Behind the black visor of a robot's face, this part spreads the light of red LEDs so that two eyes and a mouth glow evenly and feel flush from outside; 500 are needed a year. From the head's centre (y negative toward the visitor), the visor's outside passes through these superellipses of exponent 2.6, given by y / half width / bottom / top: -46/74/-96/75, -54/66/-87/65, -63/55/-74/52, -71/40/-57/35, -76/24/-39/17, -78/7/-19/-3 mm, and its inside is the same surface moved back 2.6 mm, with two screw bosses at x ±63, z -11, which are 5.7 mm wide at y -57. Its windows are bent slots 5.2 mm wide with round ends: the eyes, centred at x ±34, z -3, run through (-12,-8), (0,11), (12,-8), the mouth, centred at z -68, through (-13,3), (0,-4), (13,3), all bends of 6 mm radius, while screw heads on the LED board reach forward to y -55.

Light has to reach three separate windows, and three loose inserts would each need aligning. So I join the eyes and the mouth on one backing that follows the visor's inside. It is moulded in red PC of a light-diffusing grade, which passes the LEDs' colour and spreads it; clear red PC would show each LED as a dot.

The backing is 1.7 mm thick from front to back, which leaves about 1.3 mm square to the wall at its steep side edges. It lies 0.1 mm behind the visor, which is the room for the glue. The raised strokes are at most 5 mm wide in the 5.2 mm windows, so they enter with at least 0.1 mm on each side. Their faces are cut by the visor's own outer surface, which makes them flush wherever the face curves.

The backing ends in a flat plane at y -57. That is 2 mm ahead of the screw heads on the LED board, and the edge passes the visor's bosses with about 0.7 mm. It still leaves a dish about 120 mm wide, which covers both eyes and the mouth. All strokes point straight forward, so the mould opens in one direction without slides. But their sides are 2.7 mm high and would drag in the mould if they stood straight, so they lean in by 1° toward the face. That takes 0.05 mm off each side at the eyes' outer ends and leaves a gap of 0.15 mm there. The lean starts at one depth for a whole stroke, and an eye's inner end stands 10 mm further forward, so the gap grows to 0.32 mm there, and to 0.25 mm at the ends of the mouth. The lit backing shows red through it.

CAD program (FreeCAD, mm):

```python
"""Face lens. A red diffuser behind the visor, whose eyes and mouth stand flush in the visor's windows. Here z counts from the floor, 1409 below the head's centre."""

import math
import FreeCAD as App
import Part
from FreeCAD import Vector

BOND = 0.1
HEAD_Z, HEAD_FULL = 1409, 2.6
VISOR = [(46, 74, -96, 75), (54, 66, -87, 65), (63, 55, -74, 52), (71, 40, -57, 35), (76, 24, -39, 17), (78, 7, -19, -3)]
EYE_X, EYE_Z, EYE = 34, 1406, [(-12, -8), (0, 11), (12, -8)]
MOUTH_Z, MOUTH, STROKE = 1341, [(-13, 3), (0, -4), (13, 3)], 5
LIGHTS = [(-EYE_X, EYE_Z, EYE), (EYE_X, EYE_Z, EYE), (0, MOUTH_Z, MOUTH)]
VISOR_T, LENS_T, LENS_Y = 2.6, 1.7, -57
ROOTS, DRAFT = (64, 64, 60), math.tan(math.radians(1))  # how far ahead of the head's centre each light is STROKE wide; its sides lean in from there


def spline(points, start, end):
    """A cubic curve through the points, one unit of parameter apart, with the given end derivatives."""
    last = len(points) - 1
    ways = [start, *((b - a) * 0.5 for a, b in zip(points, points[2:])), end]
    for _ in range(40):
        for i in range(1, last):
            ways[i] = ((points[i + 1] - points[i - 1]) * 3 - ways[i - 1] - ways[i + 1]) * 0.25
    inner = [points[i] * 2 - points[i + 1] + (ways[i] * 2 + ways[i + 1]) * (1 / 3) for i in range(1, last)]
    poles = [points[0], points[0] + start * (1 / 3), *inner, points[-1] - end * (1 / 3), points[-1]]
    curve = Part.BSplineCurve()
    curve.buildFromPolesMultsKnots(poles, [4] + [1] * (last - 1) + [4], [float(k) for k in range(last + 1)], False, 3)
    return curve.toShape()


def section(y, z, half, high, n):
    """A whole outline across y, half to each side and high above and below z. n: 2 an ellipse, 4 nearly square."""
    edges = []
    for top in (high, -high):
        turns = [k * math.pi / 400 for k in range(401)]
        rise = [math.sin(t) ** (2 / n) if 0 < k < 400 else 0 for k, t in enumerate(turns)]
        fine = [Vector(half * math.copysign(abs(math.cos(t)) ** (2 / n), math.cos(t)), y, z + top * r) for t, r in zip(turns, rise)]
        run = [0]
        for a, b in zip(fine, fine[1:]):
            run.append(run[-1] + (b - a).Length)
        points = [fine[0]]
        for k in range(1, 12):
            s = run[-1] * k / 12
            i = max(j for j, r in enumerate(run) if r <= s)
            points.append(fine[i] + (fine[i + 1] - fine[i]) * ((s - run[i]) / (run[i + 1] - run[i])))
        points.append(fine[-1])
        way = Vector(0, 0, math.copysign(run[-1] / 12, top))
        edges.append(spline(points, way, way * -1))
    return Part.Wire(edges)


def even(rows, count=22):
    """Rows at even steps, on curves that pass through the given ones and never overshoot them."""
    steps = [math.hypot(b[0] - a[0], max(abs(v - u) for u, v in zip(a[1:], b[1:]))) for a, b in zip(rows, rows[1:])]
    rates = [[(v - u) / h for u, v in zip(a, b)] for a, b, h in zip(rows, rows[1:], steps)]
    slopes = [rates[0], *([2 * p * q / (p + q) if p * q > 0 else 0 for p, q in zip(a, b)] for a, b in zip(rates, rates[1:])), rates[-1]]
    out = []
    for i in range(count):
        s, k = i * sum(steps) / (count - 1), 0
        while k < len(steps) - 1 and s > steps[k]:
            s, k = s - steps[k], k + 1
        t, h = s / steps[k], steps[k]
        out.append([(1 + 2 * t) * (1 - t) ** 2 * a + t * (1 - t) ** 2 * h * p + t * t * (3 - 2 * t) * b + t * t * (t - 1) * h * q for a, b, p, q in zip(rows[k], rows[k + 1], slopes[k], slopes[k + 1])])
    return out


def head_form(rows, side):
    """A cup of the head that closes toward the front (-1) or rear (1)."""
    wires = []
    for y, half, chin, crown in even(rows, 12):
        wires.append(section(side * y, HEAD_Z + (chin + crown) / 2, half, (crown - chin) / 2, HEAD_FULL))
    return Part.makeLoft(wires, True, False, False, 8)


def stroke(points, place, grow=0.0, radius=6):
    """An eye or the mouth: a bent line with round ends."""
    a, b, c = [place + Vector(x, 0, z) for x, z in points]
    w = STROKE / 2 + grow
    u, v = (b - a).normalize(), (c - b).normalize()
    turn = u.getAngle(v) / 2
    p, q = b - u * (radius * math.tan(turn)), b + v * (radius * math.tan(turn))
    m = b + (v - u).normalize() * (radius / math.cos(turn) - radius)
    across = Vector(0, 1, 0)
    nu, nv, nm = u.cross(across) * w, v.cross(across) * w, (u + v).normalize().cross(across) * w
    return Part.Wire([
        Part.LineSegment(a + nu, p + nu).toShape(),
        Part.Arc(p + nu, m + nm, q + nv).toShape(),
        Part.LineSegment(q + nv, c + nv).toShape(),
        Part.Arc(c + nv, c + v * w, c - nv).toShape(),
        Part.LineSegment(c - nv, q - nv).toShape(),
        Part.Arc(q - nv, m - nm, p - nu).toShape(),
        Part.LineSegment(p - nu, a - nu).toShape(),
        Part.Arc(a - nu, a - u * w, a + nu).toShape(),
    ])


lights = []
for (x, z, line), root in zip(LIGHTS, ROOTS):
    lights.append(Part.makeLoft([stroke(line, Vector(x, -y, z), (root - y) * DRAFT) for y in (50, 80)], True, True))

head = head_form(VISOR, -1)
lens = head.translated(Vector(0, VISOR_T + BOND, 0))
lens = lens.multiFuse([light.common(head) for light in lights])
lens = lens.cut(head.translated(Vector(0, VISOR_T + BOND + LENS_T, 0)))
lens = lens.common(Part.makeBox(200, 50, 240, Vector(-100, LENS_Y - 50, HEAD_Z - 120)))

result = lens
Part.show(result)
```
